- Drives a mower's alternator from the engine by a Z-section V-belt (ISO 4183).
- Datum: the belt's middle plane, z up toward the alternator.
- Engine pulley: 90 mm datum diameter at 3,200 rpm. The alternator should turn at about 4,600 rpm and takes 1.3 N·m.
- Shaft: 15 mm, from its end at z 1.5 to a shoulder at z 19.5, with an M6 thread in the end and a 5 mm key, 14 long, centred at z 10.5.
- A fixed guard's upper face lies at z −13.5.
- The alternator is lowered with its pulley on through an 88 mm wide opening.
- Clippings and dust; 500 a year.

The speeds set the size: 90 × 3,200 / 4,600 gives 63 mm datum diameter. On so small a pulley the bent belt's wedge closes, so the groove is 34 degrees. The rim is 67 mm across and passes the 88 mm opening.

The belt runs well below the shaft's shoulder, so a 28 mm hub rises 12 mm above the rim to meet it. A recess in the lower face, 26 mm across and 8 mm deep, takes the bolt's head and washer. Nothing then hangs below the rim, which keeps 6 mm from the guard. The recess's floor lies 1 mm below the shaft's end, so the washer clamps the pulley and not the shaft.

It is turned from C45, with the groove and recess cut on the lathe and the keyway broached. Zinc covers all but the bore.

The model, in CadQuery:

```python
"""Alternator pulley."""

import cadquery as cq
from math import radians, tan

KEY_DEPTHS = {3: (1.8, 1.4), 5: (3, 2.3), 8: (4, 3.3)}  # DIN 6885: in the shaft, in the hub
ALTERNATOR_PULLEY_D = 63
ALTERNATOR_HUB_D = 28
ALTERNATOR_HUB_RISE = 12
RECESS_D = 26
RECESS_DEPTH = 8
GROOVE_W = 9.7
GROOVE_DEPTH = 9
GROOVE_ANGLE = 38
GROOVE_RISE = 2
PULLEY_W = 15
SMALL_PULLEY_D, SMALL_GROOVE_ANGLE = 80, 34  # ISO 4183 section Z: the belt's wedge closes on pulleys up to this size
ALTERNATOR_SHAFT_D = 15
ALTERNATOR_KEY = (5, 5, 14)


def about(size, centre=0):
    return centre - size / 2, centre + size / 2


def turn(profile):
    """Revolves the half section (r, z) about z."""
    return cq.Workplane("XZ").polyline(profile).close().revolve(360, (0, 0, 0), (0, 1, 0))


def keyway_reach(key, shaft_d):
    return shaft_d / 2 + KEY_DEPTHS[key[0]][1]


def keyway(key, shaft_d, zs):
    return cq.Workplane("XY", origin=(0, 0, zs[0])).box(
        keyway_reach(key, shaft_d), key[0], zs[1] - zs[0], centered=(False, True, False)
    )


def plain_bore(d, z0, z1, lead=0.5):
    """The inside of a hub's half section, from its top to its bottom, with a lead-in at both mouths."""
    return [(d / 2 + lead, z1), (d / 2, z1 - lead), (d / 2, z0 + lead), (d / 2 + lead, z0)]


def rim_profile(datum_d):
    """A pulley's rim from its lower face, where the origin is, to its upper."""
    angle = GROOVE_ANGLE if datum_d > SMALL_PULLEY_D else SMALL_GROOVE_ANGLE
    r, (under, over), slope = datum_d / 2 + GROOVE_RISE, about(GROOVE_W, PULLEY_W / 2), GROOVE_DEPTH * tan(radians(angle / 2))
    return [(r - 0.5, 0), (r, 0.5), (r, under), (r - GROOVE_DEPTH, under + slope), (r - GROOVE_DEPTH, over - slope), (r, over), (r, PULLEY_W - 0.5), (r - 0.5, PULLEY_W)]


ALTERNATOR_PULLEY = [*rim_profile(ALTERNATOR_PULLEY_D), (ALTERNATOR_HUB_D / 2, PULLEY_W), (ALTERNATOR_HUB_D / 2, PULLEY_W + ALTERNATOR_HUB_RISE)]
PULLEY_RECESS = [(RECESS_D / 2, RECESS_DEPTH), (RECESS_D / 2, 0.5), (RECESS_D / 2 + 0.5, 0)]  # takes the washer and the bolt's head

ends = RECESS_DEPTH, PULLEY_W + ALTERNATOR_HUB_RISE
wheel = turn(ALTERNATOR_PULLEY + plain_bore(ALTERNATOR_SHAFT_D, *ends) + PULLEY_RECESS)
wheel = wheel.cut(keyway(ALTERNATOR_KEY, ALTERNATOR_SHAFT_D, ends))

result = wheel
```
